- Forty a year: two equal gears make a 1:1 stage between a servo's reducer and a steering shaft, and each thruster has two stages.
- Shafts: parallel, 27 mm apart, 10 mm in diameter, each with a 3 × 3 × 8 mm key set 1.8 mm deep.
- On the steering shaft the gear fills the 9.4 mm between a shoulder and a ball bearing. It may touch only the bearing's inner ring, 15.1 mm across; the outer ring stands still.
- Pocket round the gears: 30.5 mm wide, centred on the shafts.
- Torque: 3.2 N m, 6.4 at short peaks, in both directions, at about 20 rpm.
- Dry, inside a sealed housing.

With 27 mm between centres and a 1:1 ratio, module 1 gives 27 teeth and an outside diameter of 29 mm, which clears the pocket by 0.75 mm.

The flanks settle width and steel. The tooth force is 3,200 / 13.5 = 237 N, and over 9 mm of face the contact stress is 190 × 2.5 × √(2 × 237 / (9 × 27)) = 660 MPa. 42CrMo4, bought quenched and tempered to 300 HB, bears about 760 for good, and needs no hardening after the teeth are hobbed. A 6 mm face would reach 810 MPa.

The hub, 14 mm across, stands 0.4 mm above the teeth. It meets the bearing's inner ring and keeps the teeth off the outer one. The keyway is broached through, 0.2 mm higher than the key. One design serves both shafts, so the forty gears are a single batch.

The part in build123d (millimetres):

```python
"""Reducer gear. Both gears of a spur stage are alike: one is keyed to the reducer, the other to the steering shaft."""

import functools
from math import acos, cos, degrees, pi, radians, sin, tan
from build123d import *

LEAD_IN = 0.3
SPUR_MODULE, SPUR_TEETH, SPUR_W, SPUR_BACKLASH = 1, 27, 9, 0.04
SPUR_HUB_D, SPUR_L = 14, SPUR_W + 0.4  # a low hub meets the upper bearing's inner ring
REDUCER_KEY = (3, 8, 1.8)
REDUCER_SHAFT = 10
UP = (Align.CENTER, Align.CENTER, Align.MIN)
DOWN = (Align.CENTER, Align.CENTER, Align.MAX)
CUT = Mode.SUBTRACT


def polar(r, angle):
    return r * cos(radians(angle)), r * sin(radians(angle))


def lead_in(d, size=LEAD_IN):
    """The chamfer at the mouth of a bore, at each current location."""
    Cone(d / 2, d / 2 + size, size, align=DOWN, mode=CUT)


def under(z=0):
    """The underside at height z, as a place to drill from."""
    return Location((0, 0, z), (180, 0, 0))


def keyway_top(key, d):
    return d / 2 - key[2] + key[0] + 0.2


def half_tooth(r, module, teeth, backlash):
    """Half the angle that a 20 degree involute tooth spans at radius r."""
    pitch_r, pressure = module * teeth / 2, radians(20)
    a = acos(min(pitch_r * cos(pressure) / r, 1))
    return (pi * module / 2 - backlash) / (2 * pitch_r) + tan(pressure) - pressure - tan(a) + a


@functools.cache
def spur_outline():
    pitch_r = SPUR_MODULE * SPUR_TEETH / 2
    radii = [pitch_r + SPUR_MODULE * k for k in (-1.25, -0.8, -0.45, 0, 0.5, 1)]
    flank = [(r, degrees(half_tooth(r, SPUR_MODULE, SPUR_TEETH, SPUR_BACKLASH))) for r in radii]
    step = 360 / SPUR_TEETH
    with BuildSketch(mode=Mode.PRIVATE) as gear:
        with BuildLine():
            for k in range(SPUR_TEETH):
                rising, falling = ([polar(r, k * step + side * a) for r, a in flank] for side in (-1, 1))
                Spline(*rising)
                RadiusArc(rising[-1], falling[-1], -radii[-1])
                Spline(*falling)
                RadiusArc(falling[0], polar(radii[0], (k + 1) * step - flank[0][1]), -radii[0])
        make_face()
    return gear.sketch


with BuildPart() as gear:
    extrude(spur_outline(), SPUR_W)
    Cylinder(SPUR_HUB_D / 2, SPUR_L, align=UP)
    with Locations(Pos(0, 0, SPUR_L), under()):
        Hole(REDUCER_SHAFT / 2)
        lead_in(REDUCER_SHAFT)
    Box(keyway_top(REDUCER_KEY, REDUCER_SHAFT), REDUCER_KEY[0], SPUR_L, align=(Align.MIN, Align.CENTER, Align.MIN), mode=CUT)

result = gear.part
```
